Flasks, dishes and microplates (127.76 x 85.48 mm) stand on shelves in a warm, humid incubator chamber that has no fan. The shelf must let air through and pull out like a drawer.

Depths are from the cabinet's front face:
- Chamber 620 mm between its walls; back wall at 571 mm, running into the side walls with a 40 mm inside radius.
- Ledges on both walls, reaching 10 mm in, centred at 85, 265 and 445 mm. Their flat tops are 80 mm long at the tip.
- A bead on each wall at 165 mm, reaching 8 mm in. Its underside is 14 mm above the ledge tops, and it can hold the shelf down.
- Carries 100 N, spread out, also when drawn 250 mm.
- Comes out without tools.
- Bears 180 °C, moisture and 70 % ethanol.
- 4,500 a year.

I fold it from 1.5 mm 304, which stands the heat, the damp and the ethanol. At 617 mm it has 1.5 mm of play a side, and pushed hard against one wall it still overlaps the other ledges by 7 mm.

The side and rear rims turn up 12 mm. They keep vessels on, and they pass 2 mm under the beads. When the shelf is half out, the beads catch the rims and stop it tipping.

The front edge turns down instead, so plates slide off without a step. This 20 mm nose is the finger grip and also the stiffener: with half the load on it, the front edge sags by about 0.3 mm. It also meets the first ledges, so that the shelf can't be pushed against the back wall. This sets the depth, 495 mm: when the nose meets the ledges, the front edge is 38 mm in and the side rims end 1 mm ahead of the chamber's 40 mm corner radii. A shelf 515 mm deep doesn't get there: with its front edge 30 mm in, the rear ends of the side rims already touch the radii, the nose is still 8 mm short of the ledges, and a hard push can wedge it.

Air passes through 1,152 staggered holes of 8 mm, 19 % of the area. So many equal holes suit a turret punch, and the edges are then folded.

CAD program (build123d, mm):

```python
"""Shelf. y = 0 is its front edge, 30 mm behind the cabinet's front face; z = 0 lies on the ledge tops."""

from build123d import *

THICK = 1.5
SHELF_W = 617
SHELF_D = 495  # the nose meets the first ledges before the side rims reach the chamber's rear corner radii
SHELF_RIM = 12
SHELF_NOSE = 20
SIEVE_D, SIEVE_PITCH, SIEVE_COUNT = 8, (16, 15), (36, 32)
CUT = Mode.SUBTRACT


def drill(places, d, reach=5):
    with Locations(*places):
        Cylinder(d / 2, 2 * reach, mode=CUT)


def bent(t, corners):
    """The section of a sheet t thick that lies to the left of these square corners; inside radius t."""
    right = [Vector(c) for c in corners]
    steps = [Vector(0, 0, t).cross((b - a).normalized()) for a, b in zip(right, right[1:])]
    left = [p + a + b for p, a, b in zip(right, [Vector(), *steps], [*steps, Vector()])]
    with BuildSketch(mode=Mode.PRIVATE) as section:
        with BuildLine():
            Polyline(*right, *left[::-1], close=True)
        make_face()
        for k, (a, b) in enumerate(zip(steps, steps[1:]), 1):
            inside, outside = (left[k], right[k]) if a.cross(b).Z > 0 else (right[k], left[k])
            for corner, radius in ((inside, t), (outside, 2 * t)):
                fillet(section.vertices().sort_by_distance(corner)[0], radius)
    return section.sketch


def channel(width, deep, t, lip=0):
    """A U that opens to +y, with lips that turn in, or out if negative."""
    half = [(width / 2, 0), (width / 2, deep)] + [(width / 2 - lip, deep)] * bool(lip)
    return bent(t, [(-x, y) for x, y in half[::-1]] + half)


with BuildPart() as part:
    corners = [(0, THICK - SHELF_NOSE), (0, THICK), (SHELF_D - THICK, THICK), (SHELF_D - THICK, SHELF_RIM)]
    extrude(Plane.YZ * bent(THICK, corners[::-1]), SHELF_W / 2 - 2 * THICK, both=True)
    extrude(Plane.XZ.offset(-2 * THICK) * channel(SHELF_W, SHELF_RIM, THICK), SHELF_D - 4 * THICK, dir=(0, 1, 0))
    (dx, dy), (nx, ny) = SIEVE_PITCH, SIEVE_COUNT
    drill([Pos((i - nx / 2 + 0.25 + j % 2 / 2) * dx, SHELF_D / 2 + (j - ny / 2 + 0.5) * dy) for i in range(nx) for j in range(ny)], SIEVE_D)

result = part.part
```
